A torsion spring of 3.5 mm wire lies round a 19.94 mm pivot sleeve, between two lever plates whose inner faces are 13.2 mm apart. Its coil is 12.5 mm wide, and its inside diameter shrinks from 36.5 to 35.4 mm as it winds up. The forces on its two legs don't cancel, so the coil leans toward the sleeve with about 50 N. This part must keep the coil roughly central and must not hinder the levers, which turn 24° round the sleeve. 240 a year, for indoor use in damp and grit.

Left alone, the coil could drop some 8 mm before it met the sleeve, and its legs would shift on their rests. A loose ring fills that space. At 32 mm outside it leaves 3.4 mm on the diameter when the coil is at its tightest, so the spring never grips it, and the coil can move only about 2.5 mm off centre.

The ring is 12.6 mm long: just more than the coil's width, so every turn has support, and 0.6 mm less than the gap, so the levers stay free. A 20.5 mm bore lets it turn on the sleeve with the coil.

With 50 N on a wall almost 6 mm thick, strength decides nothing. I turn it from free-cutting bar, break the edges by 0.3 mm so they don't nick the wire, and paint it.

CAD program (FreeCAD, mm):

```python
"""Spring ring."""

import FreeCAD as App
import Part
from FreeCAD import Vector

ARM_T = 10
SHIM_T = 1
END_PLAY = 0.3  # between turned faces
PLATE_PLAY = 1.2
LINK_Y = ARM_T / 2 + SHIM_T + PLATE_PLAY / 2  # inner faces of levers and short links
PIVOT_D = 20
RING_PLAY = 0.5
SMALL_EDGE = 0.3
SPRING_RING_D = 32  # the coil's arbor, loose on the pivot's sleeve
SPRING_RING = (SPRING_RING_D, PIVOT_D + RING_PLAY, 2 * (LINK_Y - END_PLAY))


def tube_piece(outside, bore, length):
    tube = Part.makeCylinder(outside / 2, length)
    tube = tube.cut(Part.makeCylinder(bore / 2, length + 2, Vector(0, 0, -1)))
    rims = [e for e in tube.Edges if isinstance(e.Curve, Part.Circle)]
    return tube.makeChamfer(SMALL_EDGE, rims)


result = tube_piece(*SPRING_RING)
Part.show(result)
```
